This plate is the floor of a robot's rotating carousel. Datum: the upright axis; x right, y back.

- Below: gearbox with 286 mm spigot, 345 mm flange and twelve M12 screws on a 316 mm circle.
- At plate level: a gear 184 mm over its teeth on the axis, and a 52 mm pinion at y 114.
- Above: a steel ring wall, 492 mm outside, and steel cheeks. One cheek, 20 mm thick from x −267 to −247 and y −125 to 95, is added after the others are machined.
- Also above: a lid over the gears. Its eight M8 screws are at radius 107 mm (195°, 245°, 295° and 345° from x) and at x ±86, y 85 and 176; its two 8 mm dowels are at x ±86, y 112. A cable clip's post screws in with M6 at x −180, y −58.
- A 5 mm gauge pin passes through the plate at radius 260 mm, 45° left of the back, to set the carousel's zero.
- A stop lug underneath takes two M16 screws at radius 216 mm, 45° apart about the front. It passes on 78 kN in a crash.
- Three M16 lifting eyes, 63 mm across, must turn freely outside the ring wall.
- Tilt up to 15 kN m.
- Maximum diameter 650 mm; 150 a year.

The ring wall and all cheeks but one are welded on, so the plate is S355, laser-cut at 25 mm. The gearbox's seat is milled and ground after welding: 1 mm deep over 350 mm, with a 286 mm bore for the spigot.

Tilt pulls each gearbox screw with 4 x 15,000 / (12 x 0.316) = 15.8 kN, which M12 threads through the plate carry easily. A 192 mm hole clears the large gear by 4 mm all round, and a 56 mm hole clears the pinion by 2 mm.

The lifting eyes set the diameter. At radius 280 mm they clear the ring wall by 2.5 mm, and 600 mm overall leaves 20 mm to the rim. Eight M16 holes take the lug and any further ones, which narrow the range.

The late cheek gets a milled pad on top, six M10 holes counterbored from below and two 8 mm pin holes, so it can be bolted on after the other seats are cut.

The part in FreeCAD (millimetres):

```python
"""Turntable."""

import math
import FreeCAD as App
import Part
from FreeCAD import Vector

EDGE = 0.5
SKIM = 1
RIM_EDGE = SKIM + EDGE  # chamfer on the plate's upper and lower rims; the milled pad keeps part of it
PITCH = {3: 0.5, 4: 0.7, 5: 0.8, 6: 1, 8: 1.25, 10: 1.5, 12: 1.75, 16: 2, 20: 1.5, 32: 1.5}
CLEARANCE = {3: 3.4, 4: 4.5, 5: 5.5, 6: 6.6, 8: 9, 10: 11, 12: 13.5, 16: 17.5}
COUNTERBORE = {4: 8, 5: 10, 6: 11, 8: 15, 10: 18, 12: 20, 16: 26}
PULL_DOWEL = (8, 30)
ZERO_D = 5
CLIP_WALL = 3
CLIP_REACH = 6
LEAD_CLIP = (30, 15, 6)


def polar(radius, angle):
    return radius * math.cos(math.radians(angle)), radius * math.sin(math.radians(angle))


def bolt_circle(diameter, count, start=0):
    return [polar(diameter / 2, start + 360 * k / count) for k in range(count)]


A1_STOP_R = 216
LUG_PITCH = 45
LUG_HOLES = bolt_circle(2 * A1_STOP_R, 360 // LUG_PITCH, LUG_PITCH / 2)  # lugs in other holes narrow the range
A1_MODULE, A1_TEETH = 2, (90, 24)
DRUM_D = 530
DRUM_T = 10
A1_ZERO = polar((DRUM_D - DRUM_T) / 2, 135)
A1_CASE_D = 345
A1_BODY_D = 286
PILOT_L = 3
A1_CASE_SCREWS = bolt_circle(316, 12)
TABLE_D, TABLE_Z, TABLE_T = 600, 360, 25
TABLE_HOLE = A1_MODULE * A1_TEETH[0] + 12  # room for the wheel of axis 1
TABLE_TOP = TABLE_Z + TABLE_T
A1_SKIM_D = A1_CASE_D + 5
WALL_D = 492
HARNESS_ANGLE = 188
LIFTING_HOLES = [polar(280, a) for a in (90, 232, 320)]  # for three M16 eye bolts DIN 580, 63 across, round the folded arm's centre of mass
HARNESS_Y = round(polar(WALL_D / 2, HARNESS_ANGLE)[1])
CHEEK_T = 20
LEFT_CHEEK_X = -267
PAD_X = -246.5
PAD_Z = TABLE_TOP - SKIM
FOOT_HOLES = [(LEFT_CHEEK_X + CHEEK_T / 2, -110 + 26 * k) for k in range(8)]
FOOT_SUNK = 11
FOOT_DOWELS = FOOT_HOLES[1::5]
FOOT_SCREWS = [hole for hole in FOOT_HOLES if hole not in FOOT_DOWELS]
A1_MOTOR_AT = (0, A1_MODULE * sum(A1_TEETH) / 2)
LID_SCREWS = [polar(107, a) for a in (195, 245, 295, 345)] + [(-86, 85), (86, 85), (-86, 176), (86, 176)]
LID_DOWELS, LID_THREAD, LID_DOWEL_DEEP = [(-86, 112), (86, 112)], 13, 16


def clip_loop(clip):
    """Where a P-clip's bundle lies, from the foot of its screw."""
    return Vector(clip[0] / 2 + CLIP_WALL + CLIP_REACH, 0, clip[0] / 2 + CLIP_WALL)


HARNESS_FOOT = (-180, HARNESS_Y - clip_loop(LEAD_CLIP).x)
UP, DOWN = Vector(0, 0, 1), Vector(0, 0, -1)


def disc(diameter, bottom, top):
    return Part.makeCylinder(diameter / 2, top - bottom, Vector(0, 0, bottom))


def drill(shape, points, diameter, depth, z=TABLE_T, direction=DOWN):
    return shape.cut([Part.makeCylinder(diameter / 2, depth, Vector(x, y, z), direction) for x, y in points])


def seat(shape, diameter, depth, z, direction):
    """A bore with a lead-in."""
    shape = drill(shape, [(0, 0)], diameter, depth, z, direction)
    return shape.cut(Part.makeCone(diameter / 2 + EDGE, diameter / 2, EDGE, Vector(0, 0, z), direction))


def tap(shape, points, size, depth, blind=True):
    shape = drill(shape, points, size, depth)
    if blind:
        shape = drill(shape, points, size - PITCH[size], depth + 2 * PITCH[size])
    return shape


def screw_holes(shape, points, size, depth, z, direction, sunk=0):
    shape = drill(shape, points, CLEARANCE[size], depth, z, direction)
    if sunk:
        shape = drill(shape, points, COUNTERBORE[size], sunk, z, direction)
    return shape


table = disc(TABLE_D, 0, TABLE_T)
table = table.makeChamfer(RIM_EDGE, [e for e in table.Edges if isinstance(e.Curve, Part.Circle)])
table = table.cut(disc(A1_SKIM_D, 0, SKIM))
table = seat(table, A1_BODY_D, PILOT_L + 0.5, SKIM, UP)
table = drill(table, [(0, 0)], TABLE_HOLE, TABLE_T)
table = drill(table, [A1_MOTOR_AT], A1_MODULE * A1_TEETH[1] + 8, TABLE_T)
table = tap(table, A1_CASE_SCREWS, 12, TABLE_T, blind=False)
table = tap(table, LID_SCREWS, 8, LID_THREAD)
table = drill(table, LID_DOWELS, 8, LID_DOWEL_DEEP)
table = tap(table, LUG_HOLES + LIFTING_HOLES, 16, TABLE_T, blind=False)
table = tap(table, [HARNESS_FOOT], 6, TABLE_T, blind=False)
table = drill(table, [A1_ZERO], ZERO_D, TABLE_T)
table = table.cut(Part.makeBox(TABLE_D, TABLE_D, SKIM, Vector(PAD_X - TABLE_D, -TABLE_D / 2, PAD_Z - TABLE_Z)))
table = screw_holes(table, FOOT_SCREWS, 10, TABLE_T, 0, UP, sunk=FOOT_SUNK)
table = drill(table, FOOT_DOWELS, PULL_DOWEL[0], TABLE_T)

result = table.removeSplitter()
Part.show(result)
```
